A gust can pull an alternator's turning housing upward with 100 N, and a rare one with more. The housing may rise only 0.2 mm before something stops it, and nothing that turns may rub.

The part sits round a fixed 30 mm shaft, on top of the lower bearing. Measure from that bearing's upper face. The bearing's inner ring stands still and reaches 20.1 mm radius; its outer ring turns and begins at 20.4 mm. The fixed stator hub, 72 mm across, has its flat underside at 6 mm.

Between them, from the hub down, come a circlip 1.5 mm thick with ears reaching 19.6 mm radius, a 42 x 1 mm shim, and a wave washer 41.6 mm across that works at 2 mm height and must press on the bearing through this part. Bearing seats vary a little from one machine to the next. 3,000 a year.

The stop has to act between two standing parts, the inner ring and the hub, so it becomes a cup round the spring stack. It is turned from 304 stainless, which needs no coating that would upset its height.

The cup is 5.8 mm high and so leaves 0.2 mm to the hub. Its rim is ground to suit each machine, because the bearing seats vary.

The floor is 1.5 mm thick, which with washer, shim and circlip fills the 6 mm exactly. Inside, 42.4 mm clears the shim and the circlip's ears. The wall is 1.8 mm thick and makes the outside 46 mm.

That reaches over the turning outer ring, so the underside touches only out to 19.5 mm radius, on the inner ring, and is relieved by 0.5 mm beyond. The 30.1 mm bore slides on the shaft, as it must to rise with the bearing.

The part in FreeCAD (millimetres):

```python
"""Stop ring. A cup on the lower inner ring: it holds the wave washer, and meets the stator hub before a magnet can rub"""

import FreeCAD as App
import Part
from FreeCAD import Vector

BEARING_W = 16
SEAT_Z = 37
CLIP_T = 1.5
SHIM_T = 1
WAVE_H = 2
SHIM_R = 21
STOP_T = 1.5
LIFT = 0.2
BEARING_Z = SEAT_Z - BEARING_W
FOOT_Z = -BEARING_Z + STOP_T + WAVE_H + SHIM_T + CLIP_T  # the stator hub stands on the circlip
SHAFT_R = 15
STOP_IN, STOP_LAND, STOP_BORE, STOP_OUT, STOP_RELIEF = SHAFT_R + 0.05, 19.5, SHIM_R + 0.2, 23, 0.5
STOP_H = BEARING_Z + FOOT_Z - LIFT  # ground to suit the shells and shaft, as gauged before closing


def turned(*points):
    """A solid of revolution from (radius, height) corners."""
    corners = [Vector(r, 0, z) for r, z in points]
    profile = Part.Face(Part.makePolygon(corners + corners[:1]))
    return profile.revolve(Vector(0, 0, 0), Vector(0, 0, 1), 360)


result = turned((STOP_IN, 0), (STOP_LAND, 0), (STOP_LAND, STOP_RELIEF), (STOP_OUT, STOP_RELIEF), (STOP_OUT, STOP_H),
                (STOP_BORE, STOP_H), (STOP_BORE, STOP_T), (STOP_IN, STOP_T))
Part.show(result)
```
